A drone's propeller has to be centred and clamped on top of its motor, and come off with one tool. This part does that; 1,200 a year.

Take the motor's top face as zero. It is 18 mm across, with three M2 threads, 3.6 mm or more deep, on a 12 mm circle. The 5 mm shaft stands 1.5 mm proud in the middle and is true to the motor's axis.

Above comes the propeller: a hub 13 mm across and 7 mm high with a 5.1 mm bore. It is held by a washer 2.5 mm thick and an M5 locknut 6.2 mm high. The hub needs a flat seat.

The propeller pulls up with 12 N, takes 0.25 N m and turns at up to 7,000 rpm, so it must run true.

The part is a flange with a threaded stud, turned from 7075-T6 bar.

A 5.05 mm pilot bore, 1.7 mm deep, fits over the shaft's end and centres the part; the extra 0.2 mm of depth lets the flange sit flat on the motor. The M5 stud is 17 mm long. Hub, washer and nut take 15.7 mm, so 1.3 mm of thread shows above the nut and its locking insert is fully engaged.

The three M2 screws lie at 6 mm radius, under the propeller's hub. Their heads are therefore sunk in counterbores 2.1 mm deep. The flange is 3.5 mm thick, which leaves 1.4 mm under the heads and 1.8 mm above the pilot bore. Its 18 mm diameter matches the motor's top.

CAD program (CadQuery, mm):

```python
"""Prop adapter. The motor's top face, zero in the brief, is at z = 36 here; the stud points up."""

import cadquery as cq

M2_CLEAR = 2.2
BELL_TOP = 36
BOSS_D = 18
SHAFT_HEAD_D = 5
ADAPTER_PCD, ADAPTER_TOP, STUD_D, STUD_TOP, PILOT_DEPTH = 12, 39.5, 5, 56.5, 1.7
COUNTERBORE = (4.1, 2.1)


def half_section(points):
    """The half section of a round piece, from (radius, height)."""
    return cq.Workplane("XZ").polyline(points).close()


r, stud, pilot = BOSS_D / 2, STUD_D / 2, SHAFT_HEAD_D / 2 + 0.025
part = half_section([
    (0, BELL_TOP + PILOT_DEPTH), (pilot, BELL_TOP + PILOT_DEPTH), (pilot, BELL_TOP), (r, BELL_TOP), (r, ADAPTER_TOP - 0.3),
    (r - 0.3, ADAPTER_TOP), (stud, ADAPTER_TOP), (stud, STUD_TOP - 0.5), (stud - 0.5, STUD_TOP), (0, STUD_TOP),
]).revolve(360, (0, 0, 0), (0, 1, 0))

part = (
    part.copyWorkplane(cq.Workplane("XY", origin=(0, 0, ADAPTER_TOP)))
    .polarArray(ADAPTER_PCD / 2, 0, 360, 3)
    .cboreHole(M2_CLEAR, COUNTERBORE[0], COUNTERBORE[1], depth=ADAPTER_TOP - BELL_TOP)
)

result = part
```
